A hollow push rod links the nut carrier of a small screw drive to its tool plate. Take the front end face as datum.

Threaded spigots enter both ends, and their shoulders bear on the end faces, 36 mm apart. Each spigot has an 11.16 mm pilot 1.2 long, then M11 × 1 up to 7 mm from its shoulder. Both are bonded in. The free end of a 6 mm screw turns inside, reaching to 10.5 mm from the datum when retracted.

The rod slides 25 mm forward through a plastic bush of about 14.05 bore and a rubber wiper of 13.6 free bore. Retracted, these two touch it between 2.6 and 9.5 mm from the datum. It carries 57 N at most, when the tool is blocked and the motor pushes on. It stands in the open, so it must not rust, and brass and bronze are banned. Quantity: 1,200 a year.

Over the stroke, bush and wiper touch the rod from 2.6 to 34.5 mm. The 36 mm length covers that with 1.5 to spare at the rear, so neither ever runs over a joint.

I start from drawn 304 tube, which saves drilling a solid bar. Both ends are turned, bored and tapped alike, so the rod can't be fitted the wrong way round. The outside is then ground centreless to 13.94, which gives the bush about 0.11 of play and the wiper a smooth track.

The through bore is 10 mm, the core size of the M11 × 1 thread, and leaves 2 mm all round the screw. Each end has an 11.2 pilot bore 1.6 deep that centres the spigot, since a thread alone would not. The thread runs on to 9 mm, beyond the spigot's tip.

Behind the end chamfers the thinnest wall is 1.37 mm, at the pilot, where 57 N makes about 1 MPa.

CAD program (CadQuery, mm):

```python
"""Rod. Both ends are alike."""

import cadquery as cq

LEAD_IN = 0.3
EDGE = 0.15  # broken edge
RAMP = 0.2
ROD_D, ROD_BORE_D, ROD_L = 13.94, 10, 36  # ground
ROD_THREAD_D = 11
ROD_THREAD_L = 9
ROD_PILOT_D, ROD_PILOT_L = 11.2, 1.6


def half_section(points):
    """A turned outline from (diameter, z) corners."""
    return cq.Workplane("XZ").polyline([(d / 2, z) for d, z in points]).close()


end = [(ROD_D, LEAD_IN), (ROD_D - 2 * EDGE, 0), (ROD_PILOT_D + 2 * RAMP, 0), (ROD_PILOT_D, LEAD_IN), (ROD_PILOT_D, ROD_PILOT_L),
       (ROD_THREAD_D, ROD_PILOT_L), (ROD_THREAD_D, ROD_THREAD_L), (ROD_BORE_D, ROD_THREAD_L)]
rod = half_section(end + [(d, ROD_L - z) for d, z in reversed(end)]).revolve(360, (0, 0), (0, 1))

result = rod
```
